- Carries a cleaning pad under a window cleaning robot and turns it at 50 rpm, both ways, with up to 1.5 N m. Suction presses it toward the glass with 31 N.
- Datum: lower face of the spindle's bearing; sizes run down from it, toward the glass.
- Spindle: a hexagon ending at 7.5 mm, 10 mm across flats and 9.85 near its end, with a core hole for a 3.5 mm screw. The hole round it is 19 mm wide.
- Air ports in the body lie between radii 15 and 28.5 mm; the air must pass the disc.
- A sprung slip ring, radii 31 to 37 mm, waits at 5.5 mm. To seal, it must be pressed up to 4.6 mm, which takes about 6 N.
- Pad ring: floor at 14.5 mm, from radius 48 mm outward, bore radius 52.3 mm. Six keys, 2.1 mm wide and pointed, rise 6.1 mm from the floor and reach from the bore in to radius 50.9 mm. Six barbs reach in to radius 51.4 mm, 5.4 mm below the datum; from there their undersides slope down and outward at 45 degrees.
- The user fits the pad at any angle. It takes about 40 N to press on and 70 N to pull off.
- 120,000 a year, in damp air.

Air has to pass the middle, so the disc is a wheel: a hub, twelve spokes 7 mm deep, and a flat rim out to 52 mm radius. The barbs catch the rim's upper edge by 0.6 mm. A skirt below it stands on the pad ring's floor and closes the gap there. An inner rim at 34 mm radius rises to the slip ring and lifts it by 0.9 mm, with rounded edges to spare it.

The skirt carries 72 pointed splines. With points on both sides the keys slide in from any angle. At 1.5 N m each of the six keys bears about 5 N.

The hub's hexagon socket is 10.2 mm across flats at its mouth and 9.7 at its floor. So it goes on easily and then closes on the spindle's end, and reversing doesn't rock it. One screw from below holds it.

I mould it in ABS. Everything points up or down, so a two-part mould will do. At 1.5 N m each spoke's root takes about 84 N mm sideways. If the hub ended at its floor, it would hold only 3.5 mm of the spokes' height; at 1.56 mm thick on average they would bear 59 MPa there, and ABS yields at about 45. So the hub has a 2 mm wall that goes on down round the screw's head for 3.5 mm, to the spokes' lower edge, and the spokes are 2 mm thick, 1.93 on average; that brings it to about 19 MPa. That joint is still the one to load-test.

The model, in CadQuery:

```python
"""Drive disc. Spoked, so that the air passes round its hub; its inner rim runs on the slip ring, and its splined skirt seals on the pad ring. Here z points up from the glass at 0; the brief's datum lies at z = 19 (FLOOR_Z)"""

import math
import cadquery as cq

WALL = 2
RIB_DRAFT = 0.6
LEAD_IN = 0.4
CLOTH = 2.5
HUB_CLEAR = 3.8
FIT = 0.2  # play on the diameter where a moulding sits in another
BASE_Z = 17
FLOOR_Z = BASE_Z + WALL
SEAL_RADII, SEAL_T, SEAL_SQUEEZE, SLIP_T = (31, 37), 3, 0.9, 0.5
SEAL_Z = BASE_Z - SEAL_T + SEAL_SQUEEZE - SLIP_T
SHOULDER_D = 14.4
HEX = 10
HEX_TAPER = 1.9  # the disc's socket closes on the end of the hexagon, so that reversing doesn't rock it under its screw
DISC_R, DISC_TOP, DISC_RIB_Z, SPOKES, HUB_FLOOR_Z = 52, 13, 6, 12, 9.5
RING_PLAY = 0.3
SPLINES = 72
SPLINE_R = 50.6
SPLINE_W = 2.1
SPLINE_L = 6.1
SPLINE_POINT = 30
RING_SEAT_Z = CLOTH + WALL


def revolved(*points):
    """A half section in (r, z), revolved about z."""
    return cq.Workplane("XZ").polyline(points).close().revolve(360, (0, 0, 0), (0, 1, 0))


def facing_down(z):
    """A workplane at height z that extrudes downward."""
    return cq.Workplane(cq.Plane(origin=(0, 0, z), xDir=(1, 0, 0), normal=(0, 0, -1)))


def rib(x0, x1, width, z0, z1):
    """A rib along +x of that plan at z0, narrowing down to z1."""
    return facing_down(z0).center((x0 + x1) / 2, 0).rect(x1 - x0, width).extrude(z0 - z1, taper=RIB_DRAFT)


def spline(r0, r1, z0, z1):
    """A tooth on +x between two radii, rooted at z0 and pointed down at z1."""
    half = SPLINE_W / 2
    shoulder = z1 + half / math.tan(math.radians(SPLINE_POINT))
    waist = half - (z0 - shoulder) * math.tan(math.radians(RIB_DRAFT))
    return (
        cq.Workplane("YZ")
        .workplane(offset=r0)
        .polyline([(-half, z0), (half, z0), (waist, shoulder), (0, z1), (-waist, shoulder)])
        .close()
        .extrude(r1 - r0)
        .intersect(rib(r0, r1, 2 * SPLINE_W, z0, z1 - 1))
    )


def around(body, count, start=0):
    """Copies of the body, evenly spaced about z."""
    shape = body.val()
    return cq.Workplane("XY").polarArray(0, start, 360, count).eachpoint(lambda loc: shape.moved(loc))


seal_r, plate = sum(SEAL_RADII) / 2, DISC_TOP - WALL
hub_r, hub_top = SHOULDER_D / 2, FLOOR_Z - RING_PLAY

inner_rim = [(seal_r + 0.9, plate), (seal_r + 0.8, DISC_RIB_Z + 2), (seal_r - 0.9, DISC_RIB_Z + 2), (seal_r - 1, DISC_TOP), (seal_r - 0.9, SEAL_Z), (seal_r + 0.9, SEAL_Z), (seal_r + 1, DISC_TOP)]
skirt = [(DISC_R, DISC_TOP), (DISC_R - 0.03, plate), (SPLINE_R, plate), (SPLINE_R - 0.1, RING_SEAT_Z + 0.6), (SPLINE_R - LEAD_IN, RING_SEAT_Z), (SPLINE_R - WALL + 0.1, RING_SEAT_Z), (SPLINE_R - WALL, plate)]
disc = revolved(*inner_rim, *skirt).edges(">Z").fillet(0.5)

# The hub's wall goes on down round the screw's head, so that it holds the spokes over their whole height
hub_wall = [(hub_r + 0.3 - WALL, HUB_FLOOR_Z), (hub_r + 0.4 - WALL, DISC_RIB_Z), (hub_r + 0.4, DISC_RIB_Z)]
hub = revolved((0, HUB_FLOOR_Z), *hub_wall, (hub_r + 0.5, DISC_TOP), (hub_r + 0.4, hub_top), (0, hub_top))

spokes = around(rib(hub_r - 0.5, SPLINE_R - 1, 2, DISC_TOP, DISC_RIB_Z), SPOKES)
teeth = around(spline(SPLINE_R - 0.6, DISC_R - 0.06, plate, plate - SPLINE_L), SPLINES, 180 / SPLINES)
disc = disc.union(hub).union(spokes).union(teeth)

# The hexagon's socket, its lead-in and the screw's hole
socket = (
    facing_down(hub_top)
    .polygon(6, (HEX + FIT) / math.cos(math.radians(30)))
    .extrude(hub_top - HUB_FLOOR_Z - WALL, taper=HEX_TAPER)
)
mouth_r = (HEX + 1.4) / 2
mouth = revolved((0, hub_top), (mouth_r, hub_top), (mouth_r - 0.8, hub_top - 0.8), (0, hub_top - 0.8))
bore_r = HUB_CLEAR / 2
bore = revolved((0, HUB_FLOOR_Z), (bore_r + 0.3, HUB_FLOOR_Z), (bore_r, HUB_FLOOR_Z + 0.3), (bore_r, hub_top), (0, hub_top))

result = disc.cut(socket).cut(mouth).cut(bore)
```
